- Job: the front cross foot of an exercise bike. It spreads the load to two levelling feet and carries the bow of the transport wheels.
- Datum: the middle of the part, on its long axis, 40 mm above the floor.
- Frame: a steel plate lies level on top, 60 mm above the floor, over 30 mm ahead and behind. Two M8 screws pull it down, 91 mm to each side, inside 16 mm spacer tubes that run the full height.
- Feet: 18 mm threaded bushes enter from below, 246 mm to each side. The feet's nuts end 20 mm above the floor.
- Wheel bow: 28 mm tube, 211 mm to each side. Its axes pass 30 mm ahead of the datum and rise forwards at 15 degrees.
- Ends: a 2 mm steel plate of the tube's outline, with drain slots, is welded on each end.
- Load: 1,500 N down through the plate, at worst all on one foot.
- Indoors, with sweat; 3,000 a year.

The plate above and the feet below leave exactly 40 mm of height, and the plate wants a flat 60 mm wide. A flat-oval tube of 100 x 40 mm gives both and has round noses for toes; the end plates cover its sawn edges. I use mild steel with a 2 mm wall, sawn to 550 mm, which leaves 29 mm beyond each foot's centre.

Strength is easy. With the whole load on one foot, the section at the screw holes takes 1,500 × 155 / 5,330 = 44 MPa. What the thin wall can't take is a tight screw, so the 16.2 mm holes go through both walls and let the spacer tubes carry the clamping.

The feet's bushes need 18.2 mm holes in the lower wall only. Holes of just 18 and 16 mm would leave no play for the bushes and spacer tubes; the extra 0.2 mm lets them slide in. The bow enters the front nose through 28.2 mm holes bored at 15 degrees. Their edges touch the bow over only some 6 mm of its length, so the 0.2 mm of play lets it tip about 2 degrees either way, and a jig must hold its angle for welding. Paint follows.

CAD program (FreeCAD, mm):

```python
"""Front stabilizer. The origin is the datum; x points ahead, y up and z along the tube, and FOOT_Y, BOLT_Y and BOW_Y are measured along z."""

from math import cos, radians, sin

import FreeCAD as App
import Part
from FreeCAD import Vector

OVAL = (100, 40)
TUBE_WALL = 2
STAB_LENGTH = 550
FOOT_Y = 246
BOLT_Y = 91
BOW_D = 28
BOW_Y = 211
BOW_RISE = 15

SIDES = (1, -1)
FLANK = OVAL[1] / 2


def oval_bar(length, width):
    r = width / 2
    c = (length - width) / 2
    z = -STAB_LENGTH / 2
    wire = Part.Wire([
        Part.LineSegment(Vector(-c, -r, z), Vector(c, -r, z)).toShape(),
        Part.Arc(Vector(c, -r, z), Vector(c + r, 0, z), Vector(c, r, z)).toShape(),
        Part.LineSegment(Vector(c, r, z), Vector(-c, r, z)).toShape(),
        Part.Arc(Vector(-c, r, z), Vector(-c - r, 0, z), Vector(-c, -r, z)).toShape(),
    ])
    return Part.Face(wire).extrude(Vector(0, 0, STAB_LENGTH))


tube = oval_bar(*OVAL).cut(
    oval_bar(OVAL[0] - 2 * TUBE_WALL, OVAL[1] - 2 * TUBE_WALL)
)

foot_holes = [
    Part.makeCylinder((18 + 0.2) / 2, 8, Vector(0, -FLANK, s * FOOT_Y), Vector(0, 1, 0))
    for s in SIDES
]

bolt_holes = [
    Part.makeCylinder((16 + 0.2) / 2, 47, Vector(0, FLANK, s * BOLT_Y), Vector(0, -1, 0))
    for s in SIDES
]

bow_dir = Vector(cos(radians(BOW_RISE)), sin(radians(BOW_RISE)), 0)
bow_holes = [
    Part.makeCylinder((BOW_D + 0.2) / 2, 30, Vector(30, 0, s * BOW_Y), bow_dir)
    for s in SIDES
]

result = tube.cut(foot_holes + bolt_holes + bow_holes)
Part.show(result)
```
